- Closes the opening through which fitters reach the cables inside a robot's elbow.
- Datum: the middle of the opening, which is 58 mm wide and 102 mm high.
- Six M4 threads, 12 mm deep, surround it, 37 mm to each side at heights of −57, 0 and +57 mm.
- The machined face round it is flat for 42 mm to each side, 75 mm down and 64 mm up; beyond that the casting's edges are rounded.
- Must keep dust out and cable grease in; sealant may be used on the face.
- No working load; it swings with the arm and may be leaned on.
- Seen from outside, beside painted castings. 800 a year.

A flat plate is enough, since the face is machined flat and nothing pushes from inside. It is laser cut from 2 mm DC01, tumbled and painted like the castings. A plate of 86 × 129 mm weighs about 0.17 kg, little for the arm to carry, and 2 mm resists a hand over a 58 mm wide opening.

The outline reaches 43 mm to each side, just over the casting's rounded edges, and overlaps the opening by at least 13 mm all round. That leaves a continuous land for the sealant: 5.7 mm between the side edges of the opening and the screw holes.

The holes are 4.5 mm, which takes up the position errors of drilled threads. They lie 6 mm from the long edges, so the 7 mm screw heads stay on the plate. Corners have a 5 mm radius. No bends or welds are needed.

The part in build123d (millimetres):

```python
"""Back cover. The middle of the opening, on the machined face, is at x = -104, y = -21, z = 149; z points up and -x to the outside."""

import math
from collections import namedtuple
from build123d import *

AXIS = (0, 0)
Thread = namedtuple("Thread", "pitch core clear head key")
METRIC = {3: Thread(0.5, 2.5, 3.4, 5.5, 2.5), 4: Thread(0.7, 3.3, 4.5, 7, 3), 5: Thread(0.8, 4.2, 5.5, 8.5, 4), 6: Thread(1, 5, 6.6, 10, 5),
          8: Thread(1.25, 6.8, 9, 13, 6), 10: Thread(1.5, 8.5, 11, 16, 8), 12: Thread(1.75, 10.2, 13.5, 18, 10), 16: Thread(2, 14, 18, 24, 14)}


def oblong(u0, u1, v0, v1, r=0):
    return [(u0, v0, r), (u1, v0, r), (u1, v1, r), (u0, v1, r)]


def spot(side, at, level):
    """The point at `level` along the axis of `side`; `at` gives the other two coordinates in the order x, y, z."""
    point = list(at[:2])
    point.insert("XYZ".index(side[-1]), level)
    return Vector(point)


def heading(side):
    return spot(side, AXIS, sign(side))


def sign(side):
    return -1 if side[0] == "-" else 1


def stand(side, at, level, spin=0):
    """A place whose z looks toward `side`."""
    return Plane(spot(side, at, level), (0, 1, 0) if side[-1] == "X" else (1, 0, 0), heading(side)).location * Rot(0, 0, spin)


def outline(axis, points, level):
    """A closed wire through (u, v) or (u, v, corner radius), square to `axis`."""
    places, runs = [spot(axis, p, level) for p in points], []
    for k, here in enumerate(places):
        r = points[k][2] if len(points[k]) > 2 else 0
        back, on = (places[k - 1] - here).normalized(), (places[(k + 1) % len(places)] - here).normalized()
        half = math.radians(back.get_angle(on)) / 2
        runs.append((here + back * (r / math.tan(half)), here + (back + on).normalized() * (r / math.sin(half) - r), here + on * (r / math.tan(half))) if r else (here,))
    edges = []
    for run, following in zip(runs, runs[1:] + runs[:1]):
        if len(run) > 1:
            edges.append(Edge.make_three_point_arc(*run))
        if (following[0] - run[-1]).length > 1e-6:
            edges.append(Edge.make_line(run[-1], following[0]))
    return Wire(edges)


def prism(axis, points, start, end, taper=0, edge=0):
    """The outline extruded from start to end; taper leans its walls in, edge rounds its far rim."""
    face, way = Face(outline(axis, points, start)), spot(axis, AXIS, end - start)
    face = face if face.normal_at().dot(way) > 0 else -face
    with BuildPart() as solid:
        extrude(face, amount=way.length, dir=way.normalized(), taper=taper)
        if edge:
            fillet(solid.faces().sort_by(Axis((0, 0, 0), way))[-1].edges(), edge)
    return solid.part


def rod(axis, at, d, start, end, taper=0):
    plane, length = Plane(stand(("+" if end > start else "-") + axis[-1], at, start)), abs(end - start)
    return Solid.make_cone(d / 2, d / 2 - length * math.tan(math.radians(taper)), length, plane) if taper else Solid.make_cylinder(d / 2, length, plane)


def less(*solids):
    add(list(solids), mode=Mode.SUBTRACT)


HOOD_Y = (-66, 24)
BACK_FACE = -104
BACK_HOLES = [(y, z) for y in (-58, 16) for z in (92, 149, 206)]
Sheet = namedtuple("Sheet", "axis outline start thick holes windows taps", defaults=((), ()))


def clear_for(screw, places):
    return [(at, METRIC[screw].clear) for at in places]


BACK_COVER = Sheet("X", oblong(HOOD_Y[0] + 2, HOOD_Y[1] - 2, 84, 213, 5), BACK_FACE - 2, 2, clear_for(4, BACK_HOLES))
piece = BACK_COVER

end = piece.start + piece.thick
with BuildPart() as part:
    add(prism(piece.axis, piece.outline, piece.start, end))
    less(*[rod(piece.axis, at, d, piece.start, end) for at, d in piece.holes], *[prism(piece.axis, window, piece.start, end) for window in piece.windows],
         *[rod(piece.axis, at, d, piece.start, end) for at, d in piece.taps])

result = part.part
```
